Leads leave a servo motor's winding right beside its turning brake. This part keeps them apart. Datum: rear edge of the coil former's rim; z rearward, angles from x, y up.

- Former rim: 105.4 mm across, notches 3 x 1.6 mm every 30 degrees.
- Brake: turning parts 80 mm across, z 8 to 19; fixed body 82 mm, z 19 to 43.
- Casting: 106 mm bore to z 2.2, with a bay at the top for the power header and its holder, clear from x -21 to -5 and up to y 58.4. Its floor, z 43 to 47.5, has a 6.6 x 17.6 mm window at radius 44.5, near 60 degrees, for sensor and earth leads.
- Phase leads rise at diameters 96.8, 92.4 and 94, at 131, 106 and 74 degrees.
- Power header, 11 x 7.6 x 9.5 mm: mouth upward at x -13, y 58.
- Sensor header, 6 x 3.6 x 7 mm: mouth rearward at z 56, 60 degrees.
- Sensor, 3 x 1.6 x 7 mm: radius 46.8, 60 degrees, tip at z -3.5, with separate insulation from the winding.
- Class F heat.

One moulding in PPS-GF40 does all these jobs, since it insulates and stands winding heat.

A ring 105 mm across and 1.5 mm thick lies on the former, with four lugs in its notches. From it rises a round guard of 83.2 mm bore, 1.6 mm clear of the turning parts. It ends at z 20.5, past the gap between armature and brake body, so no lead can reach the turning parts.

The phase leads come up through three 4.4 mm holes. Two cheeks with ledges hold the power header. A tail at 60 degrees runs through the casting's window to z 56. It has one lane for the sensor leads and their header, and a narrower one for the earth lead. A 0.7 mm step in the first lane stops the header.

The sensor sits in a pocket that reaches between two coils, with walls at least 0.9 mm thick as the separate insulation. Guard and tail have 0.5 degrees of draft, so they leave the mould along z.

CAD program (CadQuery, mm):

```python
"""Lead guide. It shuts every lead off from the turning brake, carries the power and sensor headers, and walls the sensor off from the winding.

Here z counts from the motor's flange face: the brief's datum, the rear edge of the former's rim, lies at z 93.
"""

import math
import cadquery as cq

STACK_Z = 31
REAR_Z = 79
SHEET = 0.5
END_SHEETS = 4  # round sheets at each end, which make the stack's spigots
STATOR_SHEETS = round((REAR_Z - STACK_Z) / SHEET)  # the stack is gauged under pressure, and a sheet added or taken off
CORE_Z = STACK_Z - END_SHEETS * SHEET
CORE_L = (STATOR_SHEETS + 2 * END_SHEETS) * SHEET
FORMER_H = 12
FORMER_NOTCH = (3, 1.6)  # width and depth, for the lead guide's lugs
GUIDE_Z = CORE_Z + CORE_L + FORMER_H
GUIDE_D, GUIDE_T, GUIDE_DRAFT = 105, 1.5, 0.5
GUARD_BORE, GUARD_D, GUARD_END = 83.2, 86.6, 113.5
PHASE_HOLE, PHASE_HOLES = 4.4, [(96.8, 131), (92.4, 106), (94, 74)]  # U, V, W: diameter and angle
TAIL_ANGLE, TAIL_END, TAIL_FLOOR, TAIL_WALL, TAIL_STEP = 60, 149, 43.1, 0.9, 0.7
SENSOR_LANE, EARTH_LANE = (6.3, 3.9), (2.6, 2.2)  # width and depth
SENSOR, SENSOR_R = (3, 1.6, 7), 46.8
POCKET_PLAY, POCKET_WALL, POCKET_L = 0.2, 1, 4.5  # the sensor's pocket reaches between two coils' ends
CRADLE_WALL, CRADLE_LEDGE, CRADLE_H = 1.4, 1, 5
POWER_WAYS = (3, 2, 3)
SENSOR_WAYS = (2, 1, 2)
POWER_HEADER_Y = 58
POWER = (-13, 96, 0)


def polar(d, angle):
    a = math.radians(angle)
    return d / 2 * math.cos(a), d / 2 * math.sin(a)


def slope(length, angle):
    return length * math.tan(math.radians(angle))


def bore(steps):
    """The room inside a list of (diameter, z), revolved."""
    corners = [(0, steps[0][1]), *[(d / 2, z) for d, z in steps], (0, steps[-1][1])]
    return cq.Workplane("XZ").polyline(corners).close().revolve(360, (0, 0), (0, 1))


def header_size(ways):
    """Width, height and length."""
    across, rows, pitch = ways
    return across * pitch + 2, rows * pitch + 1.6, 2.5 * pitch + 2


def tail_section(z, step):
    """The lead guide's tail along +x: a lane for the sensor's leads, and beside it one for the earth lead."""
    g = slope(TAIL_END - z, GUIDE_DRAFT)
    floor, under = TAIL_FLOOR + g, GUARD_BORE / 2 - 1
    side, wall, top = SENSOR_LANE[0] / 2, SENSOR_LANE[0] / 2 + TAIL_WALL, floor + SENSOR_LANE[1]
    lip, lip_top = wall + EARTH_LANE[0], floor + EARTH_LANE[1]
    corners = [(under, -wall - g), (top, -wall - g), (top, g - side), (floor + step, g - side), (floor + step, side - g), (top, side - g), (top, wall + g),
        (floor, wall + g), (floor, lip - g), (lip_top, lip - g), (lip_top, lip + TAIL_WALL + g), (under, lip + TAIL_WALL + g)]
    return cq.Wire.makePolygon([cq.Vector(x, y, z) for x, y in corners], close=True)


RING_END = GUIDE_Z + GUIDE_T
POCKET_Z = GUIDE_Z - POCKET_L
SENSOR_Z = POCKET_Z + POCKET_WALL

width, depth, length = header_size(POWER_WAYS)
ledge, stop_z = POWER_HEADER_Y - length, TAIL_END - header_size(SENSOR_WAYS)[2]
pocket = [size + 2 * POCKET_PLAY for size in SENSOR[:2]]

pocket_outside = cq.Sketch().rect(*[size + 2 * POCKET_WALL for size in pocket]).vertices().fillet(POCKET_WALL + 0.5)
tail = (
    cq.Workplane(obj=cq.Solid.makeLoft([tail_section(z, TAIL_STEP) for z in (GUIDE_Z, stop_z)]))
    .union(cq.Workplane(obj=cq.Solid.makeLoft([tail_section(z, 0) for z in (stop_z, TAIL_END)])))
    .union(cq.Workplane("XY", origin=(SENSOR_R, 0, GUIDE_Z)).placeSketch(pocket_outside).extrude(-POCKET_L, taper=1))
)

lean = 2 * slope(GUARD_END - RING_END, GUIDE_DRAFT)
guide = (
    bore([(GUIDE_D, GUIDE_Z), (GUIDE_D, RING_END), (GUARD_D, RING_END), (GUARD_D - lean, GUARD_END)])
    .edges(cq.selectors.RadiusNthSelector(1))  # the foot of the guard
    .fillet(0.5)
    .union(tail.rotate((0, 0, 0), (0, 0, 1), TAIL_ANGLE))
    .cut(bore([(GUARD_BORE, GUIDE_Z), (GUARD_BORE + 2 * slope(TAIL_END - GUIDE_Z, GUIDE_DRAFT), TAIL_END)]))
)

# the power header lies on two ledges, between two cheeks
cradle = (
    cq.Workplane("XY", origin=(POWER[0], ledge - CRADLE_WALL, GUIDE_Z))
    .center(0, (CRADLE_WALL + CRADLE_H) / 2)
    .rect(width + 2 * CRADLE_WALL, CRADLE_WALL + CRADLE_H)
    .extrude(GUIDE_T)
)
guide = guide.union(cradle)
cheek = [(0, CRADLE_H), (0, 0), (-CRADLE_LEDGE, 0), (-CRADLE_LEDGE, -CRADLE_WALL), (CRADLE_WALL, -CRADLE_WALL), (CRADLE_WALL, CRADLE_H)]
for side in (-1, 1):
    guide = guide.union(
        cq.Workplane("XY", origin=(0, 0, RING_END))
        .polyline([(POWER[0] + side * (width / 2 + x), ledge + y) for x, y in cheek[::side]])
        .close()
        .extrude(depth, taper=GUIDE_DRAFT)
    )

lugs = (
    cq.Workplane("XY", origin=(0, 0, GUIDE_Z))
    .polarArray(GUIDE_D / 2 - 0.8, 0, 360, 4)
    .rect(1.4, FORMER_NOTCH[0] - 0.2)
    .extrude(0.2 - FORMER_NOTCH[1])
)
sensor_room = (
    cq.Workplane("XY", origin=(SENSOR_R, 0, SENSOR_Z))
    .placeSketch(cq.Sketch().rect(*pocket).vertices().fillet(0.5))
    .extrude(RING_END - SENSOR_Z, taper=-1)
    .rotate((0, 0, 0), (0, 0, 1), TAIL_ANGLE)
)
phase_holes = (
    cq.Workplane("XY", origin=(0, 0, GUIDE_Z))
    .pushPoints([polar(*place) for place in PHASE_HOLES])
    .circle(PHASE_HOLE / 2)
    .extrude(GUIDE_T)
)
guide = guide.union(lugs).cut(sensor_room).cut(phase_holes)

result = guide
```
